Design the floor of a 165 kg wheeled robot's frame. Measure from the middle between the four steering axes, x across and y forward. Four steering units clamp through it at (±212, ±268), each with a 50 mm pilot and four M5 screws on a 70 mm circle at 45°. A wheel's 300 N push acts 286 mm below, so each corner takes 86 N m. Posts of 25.4 mm square steel tube are welded on top at x = ±160, y = -333, -130, 130 and 385. Tubes of the same section are welded flat on the plate, from post to post between y = -333 and -130 and between 130 and 385, and from there out to x = ±240 on both sides of each steering motor. From below come a battery tray, with M5 screws at x = ±113, y = -355, -7 and 270, and bumper brackets, with M5 screws at x = ±136 and ±176, y = -404 and 405. Electronics with M4 screws, a power board on four M3 standoffs and two 80 mm fans at (±188, 0) sit on top. A gas sensor's 14 mm nozzle reaches down through the plate at (72, 320). The battery's plug comes up at (0, -429). Other cables pass through grommets for 18 mm holes at (±135.5, ±268), (136, -372) and (±118, 363). The covers leave 526 by 909 mm, y from -457 to 452, with corners rounded at 110 mm. M5 screws through the plate hold them: the skirt at (±245.8, ±140) and (±54.6, 435.1), the shells above it at x = ±255.1, y = -335, -220, 215 and 325, and at (±88, -444.3) and (±88, 439.3). We need 100 a year.

All that it carries is bolted or welded to it, so it is one flat plate of S235: it welds to the posts, and a laser cuts its outline and many openings without tooling. It measures 523 by 900 mm, with the corners cut back to follow the covers.

At 4.76 mm, an M5 thread gets 4.76 / 0.8 = 6 turns, so tray, brackets and electronics need no nuts that nobody could reach later. The plate alone would flex under 86 N m at a corner; the welded tubes on top are there to stiffen it.

The steering openings are 50.3 mm, a loose fit on the 50 mm pilots. Four large windows take out about 50,200 mm² × 4.76 mm, or about 1.9 kg. A smaller one at the rear passes the battery's cable, and slots under the fans form their grilles. Threads are tapped in a jig, and paint follows the welding.

CAD program (build123d, mm):

```python
"""Base plate."""

import math
from build123d import *

STEEL = 4.76
WALL = 3
DRAFT = 1.25
CLEAR = {2: 2.4, 2.5: 2.9, 3: 3.4, 4: 4.5, 5: 5.5, 6: 6.6, 8: 9}
BLOCK_W = 25.4
BLOCK_T = 15.875
SKIRT_BLOCK = (28, 18)
TRACK, WHEELBASE = 424, 536
SERVO_PCD = 70
SERVO_PILOT = 50
FRAME_Z, FRAME_W, FRAME_REAR, FRAME_FRONT = 286, 261.5, -452, 448
TRAY_BOLTS = [(x, y) for x in (-113, 113) for y in (-355, -7, 270)]
BUMPER_Z = 160
BUMPER_Y = (-438, 439)
BUMPER_X = 156
SERVICE_Y = -400
LIDAR_Y = 388
FANS, FAN_HOLES = [(-188, 0), (188, 0)], 71.5
BOARD_AT = (0, -256)
BOARD_HOLES = (80, 130)
WHEEL_LEADS = [(x, y * WHEELBASE / 2) for x in (-135.5, 135.5) for y in (-1, 1)]
BUMPER_LEADS = [(136, -372), (-118, 363), (118, 363)]
LEAD_HOLE = 18
CASES = {  # bought electronics: length, width, height, and (x, y, turn) of each
    "Servo drive": ((116, 36, 90), [(x, y, 90) for x in (-207, 207) for y in (-130, 130)] + [(-74, 112, 0)]),
    "Stepper drive": ((116, 36, 70), [(74, 112, 0)]),
    "Arm controller": ((230, 150, 80), [(0, -92, 0)]),
    "Computer": ((190, 120, 65), [(0, 198, 0)]),
    "Converter 24 V": ((96, 80, 38), [(-70, 45, 0)]),
    "Converter 12 V": ((96, 80, 30), [(70, 45, 0)]),
    "Contactor": ((50, 44, 58), [(-86, -292, 0), (-86, -236, 0)]),
    "Safety relay": ((90, 68, 105), [(88, -262, 90)]),
    "Brake release": ((80, 56, 80), [(-158, -384, 0)]),
    "Radio switch": ((90, 56, 30), [(-72, 312, 0)]),
    "Gas sensor": ((90, 56, 45), [(72, 320, 0)]),
    "Breaker": ((50, 36, 60), [(-198, 372, 90), (198, 372, 90)]),
}
GAS_NOZZLE = 14  # it reaches through the base plate, where the heavy gas collects
SHELL_W = 266
SHELL_REAR = 460
SHELL_FRONT = 455
SKIRT_CREASE = (2.5, 238)
SKIRT_LEAN = 2.5
SKIRT_PROW = 1.5
SIDE_BLOCKS, END_BLOCK_X, SKIRT_BLOCK_Y, SKIRT_BLOCK_X = (-335, -220, 215, 325), 88, 140, 55
DOWN = (Align.CENTER, Align.CENTER, Align.MAX)
CUT = Mode.SUBTRACT


def tan(degrees):
    return math.tan(math.radians(degrees))


def polar(r, degrees):
    return r * math.cos(math.radians(degrees)), r * math.sin(math.radians(degrees))


def circle(pcd, count, start=0):
    return [polar(pcd / 2, start + 360 * k / count) for k in range(count)]


def grid(a, b, at=(0, 0)):
    return [(at[0] + i * a / 2, at[1] + j * b / 2) for i in (-1, 1) for j in (-1, 1)]


def outline(corners, plane=Plane.XY):
    """A face through corners (u, v) or (u, v, size): a positive size rounds the corner, a negative one chamfers it."""
    spots, runs = [Vector(c[0], c[1]) for c in corners], []
    for k, corner in enumerate(corners):
        size, p = corner[2] if len(corner) > 2 else 0, spots[k]
        a, b = (spots[k - 1] - p).normalized(), (spots[(k + 1) % len(spots)] - p).normalized()
        half = math.acos(max(-1, min(1, a.dot(b)))) / 2
        back = size / math.tan(half) if size > 0 else -size
        runs.append((p + a * back, p + (a + b).normalized() * (size / math.sin(half) - size) if size > 0 else None, p + b * back))
    edges = []
    for (start, middle, end), after in zip(runs, runs[1:] + runs[:1]):
        if (end - start).length > 1e-6:
            edges.append(Edge.make_line(start, end) if middle is None else Edge.make_three_point_arc(start, middle, end))
        if (after[0] - end).length > 1e-6:
            edges.append(Edge.make_line(end, after[0]))
    face = Face(Wire(edges))
    return plane * (face if face.normal_at().Z > 0 else -face)


def oblong(u0, u1, v0, v1, r=0):
    return [(u0, v0, r), (u1, v0, r), (u1, v1, r), (u0, v1, r)]


def mirrored(half):
    """An outline from its right half, given from the bottom up."""
    return [*half, *((-c[0], *c[1:]) for c in reversed(half))]


def level(z):
    return Plane.XY.offset(z)


def drill(plane, spots, d, depth):
    """Holes into the face that lies on the plane."""
    with Locations(*[plane.location * Pos(*spot) for spot in spots]):
        Cylinder(d / 2, depth, align=DOWN, mode=CUT)


def case_bolts(name):
    return [(side * (CASES[name][0][0] / 2 + 6.5), 0) for side in (-1, 1)]


WHEELS = {"rear left": (-1, -1), "rear right": (1, -1), "front left": (-1, 1), "front right": (1, 1)}
SKIRT_BLOCK_Z = FRAME_Z - BLOCK_T / 2
SKIRT_INSIDE = SKIRT_CREASE[0] - (SKIRT_BLOCK_Z - SKIRT_CREASE[1]) * tan(SKIRT_LEAN) - WALL
SKIRT_SEATS = [Pos(s * (SHELL_W + SKIRT_INSIDE), y, SKIRT_BLOCK_Z) * Rot(0, 0, -90 * s) for s in (-1, 1) for y in (-SKIRT_BLOCK_Y, SKIRT_BLOCK_Y)]  # on its wall, y outward
SKIRT_SEATS += [Pos(0, SHELL_FRONT + SKIRT_PROW + SKIRT_INSIDE, SKIRT_BLOCK_Z) * Rot(0, 0, -DRAFT * s) * Pos(s * SKIRT_BLOCK_X, 0) for s in (-1, 1)]
SKIRT_BOLTS = [tuple((seat * Pos(0, -SKIRT_BLOCK[1])).position)[:2] for seat in SKIRT_SEATS]
SHELL_BOLTS_AT = {
    "Left shell": [(WALL + BLOCK_T / 2 - SHELL_W, y) for y in SIDE_BLOCKS], "Right shell": [(SHELL_W - WALL - BLOCK_T / 2, y) for y in SIDE_BLOCKS],
    "Rear shell": [(x, WALL + BLOCK_W / 2 - SHELL_REAR) for x in (-END_BLOCK_X, END_BLOCK_X)], "Front shell": [(x, SHELL_FRONT - WALL - BLOCK_W / 2) for x in (-END_BLOCK_X, END_BLOCK_X)]}
BRACKET_BOLTS = [(-20, -34), (20, -34)]
SERVICE_BOLTS = [(-75, SERVICE_Y + 20), (75, SERVICE_Y + 20)]
LIDAR_BOLTS = [(-57, LIDAR_Y + 14), (57, LIDAR_Y + 14)]


def spots_on(frame, spots, plane=Plane.XY):
    """Where spots of one frame lie on another plane."""
    return [tuple(plane.to_local_coords((frame * Pos(*spot)).position))[:2] for spot in spots]


def bumper_frame(end):
    """On the back of a bumper bar, y outward."""
    return Pos(0, BUMPER_Y[end], BUMPER_Z) * Rot(0, 0, 0 if end else 180)


top = level(STEEL)
with BuildPart() as plate:
    extrude(outline(mirrored([(110, FRAME_REAR, 10), (190, FRAME_REAR + 16, 40), (FRAME_W, -350, 40), (FRAME_W, 365, 40), (188, FRAME_FRONT - 10, 40), (110, FRAME_FRONT, 10)])), STEEL)
    for window in (oblong(-95, 95, -160, -25, 15), oblong(-80, 80, 145, 250, 15), oblong(-30, 30, -440, -412, 8), oblong(-105, -35, 15, 75, 12), oblong(35, 105, 15, 75, 12)):
        extrude(outline(window), STEEL, mode=CUT)
    for x, y in WHEELS.values():
        at = Pos(x * TRACK / 2, y * WHEELBASE / 2)
        drill(top, spots_on(at, [(0, 0)]), SERVO_PILOT + 0.3, STEEL)
        drill(top, spots_on(at, circle(SERVO_PCD, 4, 45)), CLEAR[5], STEEL)
    with BuildSketch():  # the fans' grilles
        for x, y in FANS:
            for v in range(-30, 31, 12):
                with Locations((x, y + v)):
                    SlotOverall(2 * round(math.sqrt(37**2 - v**2)), 7.5)
    extrude(amount=STEEL, mode=CUT)
    drill(top, WHEEL_LEADS + BUMPER_LEADS, LEAD_HOLE, STEEL)
    drill(top, [CASES["Gas sensor"][1][0][:2]], GAS_NOZZLE + 0.5, STEEL)
    drill(top, [*SKIRT_BOLTS, *(spot for spots in SHELL_BOLTS_AT.values() for spot in spots)], CLEAR[5], STEEL)
    drill(top, TRAY_BOLTS + [spot for end in (0, 1) for x in (-BUMPER_X, BUMPER_X) for spot in spots_on(bumper_frame(end) * Pos(x, 0), BRACKET_BOLTS)], 5, STEEL)
    drill(top, [spot for name in CASES for x, y, turn in CASES[name][1] for spot in spots_on(Pos(x, y) * Rot(0, 0, turn), case_bolts(name))], 4, STEEL)
    drill(top, [*SERVICE_BOLTS, *LIDAR_BOLTS, *(spot for at in FANS for spot in grid(FAN_HOLES, FAN_HOLES, at)[::3])], 4, STEEL)
    drill(top, grid(*BOARD_HOLES, BOARD_AT), 3, STEEL)

result = plate.part
```
